A glass-filled nylon track wheel needs a harder bore than its own plastic, and this piece, held in its hub, provides it: 2,000 a year, all alike, though half the wheels are driven and half run free. It fits a 14.92 mm steel axle end; with zero at the wheel's middle and outward positive, a bearing ring ends at −33.7 mm, a 24 mm thrust washer sits from +6 mm outward, and the nylon hub, 31 mm across, starts at −26 mm. Driven wheels pass 20 N m through a 5 × 5 × 32 mm key centred at −13 mm, while free ones slide on the greased axle only in turns, and either may take 700 N upward or 185 N sideways at its 101.5 mm radius rim, in wet grit.

One piece has to be both a keyed hub and a plain bearing. Phosphor bronze does both, and can be turned from bar.

The bore is 15 mm H7, which leaves 0.08 mm of play on the axle. The sleeve runs from −32.5 to +6 mm. It stops 1.2 mm short of the bearing ring and meets the washer at the other end. The side push tilts it, and presses 6 × 185 × 101.5 / (15 × 38.5²) = 5 MPa at its ends; a landing presses about 4 MPa at the outer one.

The keyway is 5 mm wide, 2.3 mm deep and goes right through, so it can be broached. At 20 N m the key bears on its flank with about 49 MPa. In a free wheel the same keyway holds grease.

The 25 mm outside leaves about 3 mm of nylon round it. A smooth outside could slip in the nylon at 20 N m, so a straight knurl of 1 mm pitch, 0.4 mm deep, carries the torque from −23 to +3 mm. Its 78 grooves, less the 3 mm that the locking groove takes, press the nylon with 20,000 / (12.3 × 78 × 0.4 × 23) = 2.3 MPa. The locking groove, 1 mm deep, holds the sleeve lengthwise.

CAD program (build123d, mm):

```python
"""Hub sleeve. In a driving wheel the keyway takes the key. In an idler it is packed with lithium grease, and the bore runs on the axle."""

from build123d import *

ON_BASE = (Align.CENTER, Align.CENTER, Align.MIN)
BORE = 15
SLEEVE_D, SLEEVE_CHAMFER = 25, 0.5
SLEEVE_FROM, SLEEVE_TO = -32.5, 6
GROOVE_Z, GROOVE_W, GROOVE_D = -10, 3, 23
KNURL_FROM, KNURL_TO = -23, 3
KNURL_TEETH, KNURL_DEPTH = 78, 0.4  # straight, 1 mm pitch, 25 over the crests
KEY_W = 5
HUB_KEY_DEPTH = 2.3


def sleeve_outside():
    """The sleeve before it is bored. Its knurl and groove key it into the wheel."""
    with BuildPart() as sleeve:
        with Locations((0, 0, SLEEVE_FROM)):
            Cylinder(SLEEVE_D / 2, SLEEVE_TO - SLEEVE_FROM, align=ON_BASE)
        with BuildSketch(Plane.XY.offset(GROOVE_Z)):
            Circle(SLEEVE_D / 2)
            Circle(GROOVE_D / 2, mode=Mode.SUBTRACT)
        extrude(amount=GROOVE_W / 2, both=True, mode=Mode.SUBTRACT)
        with BuildSketch(Plane.XY.offset(KNURL_FROM)):
            with PolarLocations(SLEEVE_D / 2, KNURL_TEETH):
                RegularPolygon(KNURL_DEPTH, 4)  # the inner corner of each square cuts a 90 degree groove
        extrude(amount=KNURL_TO - KNURL_FROM, mode=Mode.SUBTRACT)
    return sleeve.part


outside = sleeve_outside()
with BuildPart() as sleeve:
    add(outside)
    Cylinder(BORE / 2, -2 * SLEEVE_FROM, mode=Mode.SUBTRACT)  # 15 H7
    rims = sleeve.edges().filter_by(GeomType.CIRCLE).group_by(Axis.Z)
    chamfer([*rims[0], rims[-1].sort_by(SortBy.RADIUS)[0]], SLEEVE_CHAMFER)
    Box(BORE / 2 + HUB_KEY_DEPTH, KEY_W, -2 * SLEEVE_FROM, align=(Align.MIN, Align.CENTER, Align.CENTER), mode=Mode.SUBTRACT)  # keyway, 5 JS9

result = sleeve.part
```
